Background: a pallet truck's housing stands still while a fork frame behind it rises 125 mm. This wall closes the housing toward the forks and ties its frame together. Heights are from the floor, widths from the middle line.

Requirements:
- Fit inside a housing shell with inner faces at ±357, its top at 765, and inner shoulder radii of 42.
- Let the lower lift linkage through: it reaches ±266 and up to height 252.
- Let two upper links and their head plates through. The links' outer faces are at ±44 and their pin's ends at ±49; together they sweep heights 393 to 655.
- Carry two electrical plates on M6 screws: at 78 and 334, heights 347 and 703; and at -298 and -74, heights 596 and 718.
- Hold a cable clip by an M4 screw at 160, height 298.
- Quantity: 300 a year.

The wall is a flat portal of 6 mm S235, laser-cut and then drilled and tapped in a jig. Six millimetres gives the M6 screws a thread one diameter long, so no nuts are needed behind the electrical plates.

Its outline follows the shell's inside, which makes it the jig for the shell when the two are welded. It runs down to 35 mm above the floor.

The lower gate is 584 mm wide and 275 mm high. That clears the linkage by 26 mm at each side and 23 mm above, and leaves two legs 65 mm wide. Its corners have 12 mm radii.

The upper slot is 100 mm wide, from 350 to 685. It leaves 6 mm beside the links, 1 mm beside the pin's ends, and at least 30 mm above and below their sweep. The 75 mm band between gate and slot joins the two halves. Cut edges are broken by 0.25 mm.

The model, in FreeCAD:

```python
"""Rear wall, drawn lying flat.

x is the width from the middle line, positive to the left as seen from the forks; y is the height from the floor; z = 0 is the face toward the forks.
Names with y or z in them keep the truck's axes: there y is the width and z the height.
"""

import math

import FreeCAD as App
import Part
from FreeCAD import Vector

SIDES = (-1, 1)
EDGE_BREAK = 0.25  # on the cut edges of plates that are too large to tumble
HALF, DECK, UNDERSIDE, SKIN, SHOULDER_R = 360, 768, 35, 3, 45
WALL_T, WALL_GATE, WALL_SLOT_Y, WALL_SLOT_Z = 6, (292, 275), 50, (350, 685)  # the slot clears the link pin's clips
WALL_CLIP = (150, 298)
P_CLIP_REACH = 10
CONTROL_PLATE, POWER_PLATE = ((66, 346), (335, 715)), ((-310, -62), (584, 730))


def corners_of(origin, length, width):
    return [(origin[0] + a * length / 2, origin[1] + b * width / 2) for a in SIDES for b in SIDES]


def outline(*corners):
    """A face through square corners (u, v) or (u, v, radius)."""
    turns = []
    for before, (u, v, *radius), after in zip(corners[-1:] + corners[:-1], corners, corners[1:] + corners[:1]):
        corner = Vector(u, v, 0)
        r = radius[0] if radius else 0
        a = (Vector(before[0], before[1], 0) - corner).normalize()
        b = (Vector(after[0], after[1], 0) - corner).normalize()
        turns.append((r, corner + a * r, corner + (a + b) * (r * (1 - math.sqrt(0.5))), corner + b * r))
    edges = []
    for (r, start, middle, end), following in zip(turns, turns[1:] + turns[:1]):
        if r:
            edges.append(Part.Arc(start, middle, end).toShape())
        edges.append(Part.LineSegment(end, following[1]).toShape())
    return Part.Face(Part.Wire(edges))


def mirrored(*corners, axis=1):
    """The corners of one half followed by those of the other, with that coordinate turned round."""
    return [*corners, *[(*c[:axis], -c[axis], *c[axis + 1:]) for c in reversed(corners)]]


def holes(d, points):
    """Round holes through the wall at these points."""
    return [Part.makeCylinder(d / 2, WALL_T + 2, Vector(x, y, -1)) for x, y in points]


def cut_edges(part):
    """The square edges that the laser leaves, but for the rims of round holes."""
    around = [e for e in part.Edges if len(e.Vertexes) == 2 and abs(e.CenterOfMass.z - WALL_T / 2) > 1]
    upright = [e for e in part.Edges if abs(e.CenterOfMass.z - WALL_T / 2) < 1 and e.CenterOfMass.y < UNDERSIDE + 0.01]
    return around + upright


def shoulder_face(inset, bottom):
    """The housing's section, width along x and height along y, this far inside its outer face."""
    return outline(*mirrored((HALF - inset, bottom), (HALF - inset, DECK - inset, SHOULDER_R - inset), axis=0))


def plate_screws(plate):
    (y0, y1), (z0, z1) = plate
    return corners_of(((y0 + y1) / 2, (z0 + z1) / 2), y1 - y0 - 24, z1 - z0 - 24)


brushed = True

up = Vector(0, 0, WALL_T)
part = shoulder_face(SKIN, UNDERSIDE).extrude(up)
part = part.cut(outline(*mirrored((WALL_GATE[0], 0), (*WALL_GATE, 12), axis=0)).extrude(up))
part = part.cut(outline(*mirrored(*[(WALL_SLOT_Y, z, 4) for z in WALL_SLOT_Z], axis=0)).extrude(up))
for hole in holes(6, plate_screws(CONTROL_PLATE) + plate_screws(POWER_PLATE)) + holes(4, [(WALL_CLIP[0] + P_CLIP_REACH, WALL_CLIP[1])]):
    part = part.cut(hole)
if brushed:
    part = part.makeChamfer(EDGE_BREAK, cut_edges(part))

result = part
Part.show(result)
```
